We need the outer skin for the sides and top of a benchtop extractor, 300 a year. It is lowered over the finished chamber and wiped with ethanol.

In mm, x is from the centre, y back from the shut door's face, z up from the bench. The outline is 560 wide and 502 high with 48 corner radii, shared with the fascia. The base's top is at z 20; M4 screws come up through it at (±265; 95, 225, 355). Post feet cover it out to x ±272 from y 30.5 to 72, the posts' fronts reach x ±278 and the chamber x ±251. The door switch's cable is already in: at z 190 it runs from the switch's back at (-265, 35) to a tie on the chamber's left wall at y 125, where it reaches x -257.

In front, the skin ends at y 11 up to the fascia. That is 6 thick about a line through (y 11, z 250), (39, 250), (39, 296) and (10.5, 359), then 35° back from vertical. Its three bends have inside radii of 3, 26 and 24, from the ledge up. The door is as wide as the skin and turns 87° about y 14.5, z 26.5; its heel starts at (9, 20). The rear panel lies flush at y 384. Twelve welded lugs hold fascia and panel.

One sheet of 1.5 mm DC01 steel wraps both sides and the top. It is laser-cut, bent, spot-welded to its lugs and powder-coated. No tool has to be repaid, and no seam shows along the 48 mm corners.

The front edge follows the fascia's back face, so the outer surfaces run on flush. At the bottom front a corner 13.5 mm long and 4.5 mm high is cut off each side, because the door's heel swings through there.

Once the skin is down, the front screws are out of reach for a loose nut. Each side therefore turns in as a 22 mm flange with three 5.4 mm holes for press-in M4 nuts, and the screws come from below. The flanges start at y 76, 4 mm behind the post feet. Their inner edges at x ±258 pass the chamber's walls with 7 mm to spare on the way down. The left one would catch the door switch's cable, which lies beyond x -258 from y 76 to about 115, so the cable must be taped against the wall before the skin is lowered.

A 4 mm hole in the left flange takes a pressed earth stud, as the skin is metal around mains parts.

CAD program (CadQuery, mm):

```python
"""Cover."""

import math
import cadquery as cq

SIDES = (-1, 1)
SHEET = 1.5
CLINCH_HOLE = 5.4
WIDTH, DEPTH, HEIGHT, CORNER_R = 560, 384, 482, 48
BASE_Z = 10
BASE_T = 10
FLOOR = BASE_Z + BASE_T
TOP, HALF = FLOOR + HEIGHT, WIDTH / 2
FACE_Y = 11
FLANGE_W, FLANGE_FROM = 22, 76
COVER_SCREWS = [(s * 265, y) for s in SIDES for y in (95, 225, 355)]
FASCIA_T, SLOPE_ANGLE, FASCIA_RADII = 6, 35, [3, 26, 24]
LEDGE_Z, RECESS_Y, KNEE_Z, NOSE = 250, 39, 296, (10.5, 359)
SLOPE = math.radians(90 - SLOPE_ANGLE)
SLOPE_END = (NOSE[0] + 190 * math.cos(SLOPE), NOSE[1] + 190 * math.sin(SLOPE))
FASCIA_LINE = [(0, LEDGE_Z), (RECESS_Y, LEDGE_Z), (RECESS_Y, KNEE_Z), NOSE, SLOPE_END]
SILL_BEND = 24.5
COVER_EARTH_AT = (-266, 335)


def holes(points, d):
    """Drills for the flanges, standing on the floor."""
    return cq.Workplane("XY", origin=(0, 0, FLOOR)).pushPoints(points).circle(d / 2).extrude(SHEET)


# the space taken by the fascia and all in front of it
fascia = (
    cq.Workplane("YZ")
    .polyline(FASCIA_LINE + [(0, SLOPE_END[1])])
    .close()
    .offset2D(FASCIA_T / 2, "intersection")
    .extrude(WIDTH, both=True)
)
# the ledge and knee have their outside at the back, the nose its inside
back_radii = [FASCIA_RADII[0] + FASCIA_T, FASCIA_RADII[1] + FASCIA_T, FASCIA_RADII[2]]
for (y, z), r in zip(FASCIA_LINE[1:4], back_radii):
    fascia = fascia.edges("|X").edges(cq.selectors.NearestToPointSelector((0, y, z))).fillet(r)

# the door's lower edge swings through here
sill = (
    cq.Workplane("YZ")
    .polyline([(FACE_Y, FLOOR), (SILL_BEND, FLOOR), (FACE_Y, FLOOR + 4.5)])
    .close()
    .extrude(WIDTH, both=True)
)
flange_gap = (
    cq.Workplane("XY", origin=(0, FLANGE_FROM - 2, FLOOR))
    .box(2 * WIDTH, DEPTH - FLANGE_FROM + 2, 2 * SHEET, centered=(True, False, False))
)

form = (
    cq.Workplane("XY", origin=(0, FACE_Y, FLOOR))
    .box(WIDTH, DEPTH - FACE_Y, HEIGHT, centered=(True, False, False))
    .edges("|Y and >Z")
    .fillet(CORNER_R)
    .cut(fascia)
    .cut(sill)
    .cut(flange_gap)
)
skin = [
    f
    for f in form.faces().vals()
    if abs(f.normalAt().y) < 1e-6 and (abs(f.normalAt().x) > 0.5 or f.Center().z > TOP - 1)
]

flange = (
    cq.Workplane("XZ", origin=(0, DEPTH, 0))
    .moveTo(HALF - FLANGE_W, FLOOR)
    .lineTo(HALF - 2 * SHEET, FLOOR)
    .tangentArcPoint((HALF, FLOOR + 2 * SHEET), relative=False)
    .lineTo(HALF, FLOOR + 10)
    .lineTo(HALF - SHEET, FLOOR + 10)
    .lineTo(HALF - SHEET, FLOOR + 2 * SHEET)
    .tangentArcPoint((HALF - 2 * SHEET, FLOOR + SHEET), relative=False)
    .lineTo(HALF - FLANGE_W, FLOOR + SHEET)
    .close()
    .extrude(DEPTH - FLANGE_FROM)
)

cover = cq.Workplane(obj=skin[0].thicken(-SHEET))
for face in skin[1:]:
    cover = cover.union(cq.Workplane(obj=face.thicken(-SHEET)))
cover = (
    cover.union(flange)
    .union(flange.mirror("YZ"))
    .cut(holes(COVER_SCREWS, CLINCH_HOLE))
    .cut(holes([COVER_EARTH_AT], 4))
)

result = cover
```
